A small pneumatic robot wheel has a split rim, and this part closes its inboard side after tyre and tube are on. Measured from the wheel's mid-plane, with inboard negative, the main rim offers a flat joint face at -7 mm. From there an 81.9 mm spigot runs 1.7 mm outward to a shoulder. Six #6-32 screws come through the rim at radius 37 mm and end at -11.2 mm. The tyre's bead sits on 86 mm diameter and must be held at -10.5 mm by a flange 96 mm across. The rim's hub, 28 mm in diameter, passes through the middle to -13 mm. We build 200 wheels a year for dry indoor use.

The ring must centre on the rim, carry the bead and take six screws. I turn it from 6061 aluminium tube, which wastes less than solid bar, then drill and tap it.

Its 82 mm recess fits over the spigot with 0.1 mm play. The lip around it is 2 mm thick and stops 0.2 mm short of the rim's shoulder, so the flat joint faces meet first and set the width between the flanges.

Outside, an 86 mm seat carries the bead, and a 2.5 mm flange rises to 96 mm. Corners are chamfered by 0.5 mm where the tyre slides on.

The six threads run right through the 6 mm body. The screws engage 4.2 mm of them, so no nuts are needed on the side facing the robot. A 64 mm bore leaves the hub well clear and removes metal that does no work.

The part in CadQuery (millimetres):

```python
"""Rim ring."""

import cadquery as cq

UNC_6 = (3.5, 0.794)
LEAD_IN, EDGE = 0.5, 0.3
RIM_D, RIM_W, RIM_FLANGE_T, BEAD_D = 96, 26, 2.5, 86
RIM_JOINT, RIM_PILOT_D, RIM_PILOT_L = -7, 82, 1.5
RIM_BOLT_R, RIM_BOLTS, RING_BORE = 37, 6, 64


def half_section(points, plane="XZ"):
    """Half of a round piece, from (radius, z) points."""
    return cq.Workplane(plane).polyline(points).close()


def ring_outside():
    flange, lip = RIM_FLANGE_T - RIM_W / 2, RIM_JOINT + RIM_PILOT_L
    return [(BEAD_D / 2 - LEAD_IN, lip), (BEAD_D / 2, lip - LEAD_IN), (BEAD_D / 2, flange), (RIM_D / 2 - LEAD_IN, flange), (RIM_D / 2, flange - LEAD_IN)]


def ring_inside():
    lip = RIM_JOINT + RIM_PILOT_L
    return [(RIM_PILOT_D / 2 + EDGE, lip), (RIM_PILOT_D / 2, lip - EDGE), (RIM_PILOT_D / 2, RIM_JOINT), (RING_BORE / 2, RIM_JOINT), (RING_BORE / 2, -RIM_W / 2)]


ring = (
    half_section([*ring_outside(), (RIM_D / 2, LEAD_IN - RIM_W / 2), (RIM_D / 2 - LEAD_IN, -RIM_W / 2), *ring_inside()[::-1]])
    .revolve(360, (0, 0, 0), (0, 1, 0))
    .copyWorkplane(cq.Workplane("XY"))
    .polarArray(RIM_BOLT_R, 180 / RIM_BOLTS, 360, RIM_BOLTS)
    .hole(UNC_6[0])
)

result = ring
```
